Each finger of an electric hand has a nylon fingertip that hinges on a steel pin. A bearing is wanted between them.
- Pin: hardened, 2.5 mm, fixed in a steel fork 10.4 mm wide inside.
- Fingertip: its nylon tongue is 10 mm wide and centred in the fork. A 5.2 mm wide pocket in the middle leaves only 4.8 mm of nylon to carry the joint.
- A torsion spring sits in that pocket round the same pin. Wound up, its coils close to 5.25 mm inside, and they must not bind or rub on the pin.
- Load: about 130 N across the joint at full grip, while it turns through 80°.
- No oiling in service.
- Four fingers a hand, 40 hands a year: 160.

On the bare pin, 130 N over 2.5 × 4.8 mm would press the nylon with nearly 11 MPa at every grip. A sleeve that is fixed in the nylon and turns on the pin spreads the load and moves the wear to bronze on hardened steel.

The spring limits the outside. At 5.03 mm the sleeve stays 0.1 mm clear of the coils when they are wound up, and it keeps them centred. The hole in the nylon is 4.97 mm, so the sleeve is pressed in with 0.06 mm of interference. Its end chamfers leave 4.3 mm of nylon bearing on it, and the pressure there drops to about 6 MPa. The bore is 2.53 mm.

It runs the full width, so one piece bridges the pocket and keeps both halves of the tongue in line. A length of 10.1 mm lets it stand 0.05 mm proud on each side, so the bronze meets the fork before the nylon does, with 0.3 mm of play in all. It is turned and reamed from phosphor bronze bar. Solid bronze does not lubricate itself, so the bore must be greased at assembly, as it gets no oil later.

CAD program (CadQuery, mm):

```python
"""Spring sleeve."""

import cadquery as cq

JOINT_SLEEVE = (5, 10.1)


def turned(profile):
    """Revolves (radius, height) about the Z axis."""
    return cq.Workplane("XZ").polyline(profile).close().revolve(360, (0, 0), (0, 1))


def ring_profile(bore, d, start, end, edge=0.3):
    r, q = d / 2, bore / 2
    inside = [(q + edge, end), (q, end - edge), (q, start + edge), (q + edge, start)]
    return [(r - edge, start), (r, start + edge), (r, end - edge), (r - edge, end), *inside]


sleeve = turned(ring_profile(2.53, JOINT_SLEEVE[0] + 0.03, 0, JOINT_SLEEVE[1]))

result = sleeve
```
